The operator of a wall printer works at a small console: screen, mouse tray and stop button, all held by one level bar at the end of an arm.

Positions are from the arm's centre line, along the bar, seen by the operator:
- Arm: 40 x 40 mm slotted profile, slots 8.2 mm wide. Its end meets the bar's back squarely.
- Screen mount, on top, 135 mm left: foot 64 mm long, two M6 screws 48 mm apart. Screen and mount weigh 2.1 kg.
- Tray mount, underneath, 145 mm right: same foot.
- Mains adapter, on top, 72 mm right: two M4 screws 88 mm apart.
- Stop button's box, on top, 150 mm right: 50 mm long, two M4 screws 24 mm apart. A palm may strike it with 200 N.
- Fitters should be able to shift each item a little.
- 300 a year.

Four items screw on from above and below, and each should be able to slide. Slotted aluminium profile, 6063-T6, does that without a single drilled hole: nuts move in the slots to wherever the item sits. I take the arm's own 40 x 40 section, so the same nuts and corner brackets fit both.

Strength is ample. A 200 N blow on the stop box, 130 mm out from the arm's side, gives 26,000 N mm; over a section modulus of about 3,500 mm³ that is 7 MPa.

The length is 370 mm, from 193 mm left of the arm to 177 mm right. On the right it ends flush with the tray mount's foot and 2 mm past the stop box. On the left it runs 26 mm past the screen's foot, which leaves room to shift the screen outward.

The bar is sawn square and anodised.

The part in CadQuery (millimetres):

```python
"""Cross bar. Drawn along z from its left end, with y up; the arm's centre line is at z = 193, and the arm meets the +x face."""

import cadquery as cq

P40 = 40
SLOT_W = 8.2
SLOT_CAVITY = 12
SLOT_FLOOR = 5.8
CORE_BORE = 6.8
SLOT_SEAT = 1  # both edges of the mouth are broken at 45 degrees
LIP = 3.0
CORNER_VOID = (13, 11.6, 4.5)  # offset, width, corner radius
CROSSBAR_L = 370

length = CROSSBAR_L
size = P40

half, (offset, void, void_r) = size / 2, CORNER_VOID
under, wide = half - LIP, SLOT_CAVITY / 2
belly = [(wide, 10.6), (7, 8.2), (4.6, SLOT_FLOOR)]
side = [
    (SLOT_W / 2 + SLOT_SEAT + 1, half + 1),
    (SLOT_W / 2, half - SLOT_SEAT),
    (SLOT_W / 2, under),
    (wide, under),
    *belly,
]

slot = (
    cq.Workplane("XY")
    .polyline([(-x, y) for x, y in side] + side[::-1])
    .close()
    .extrude(length)
)
voids = (
    cq.Workplane("XY")
    .rarray(2 * offset, 2 * offset, 2, 2)
    .rect(void, void)
    .extrude(length)
    .edges("|Z")
    .fillet(void_r)
)
core = cq.Workplane("XY").circle(CORE_BORE / 2).extrude(length)

bar = (
    cq.Workplane("XY")
    .box(size, size, length, centered=(True, True, False))
    .edges("|Z")
    .fillet(1.5)
)
for turn in (0, 90, 180, 270):
    bar = bar.cut(slot.rotate((0, 0, 0), (0, 0, 1), turn))

result = bar.cut(core).cut(voids)
```
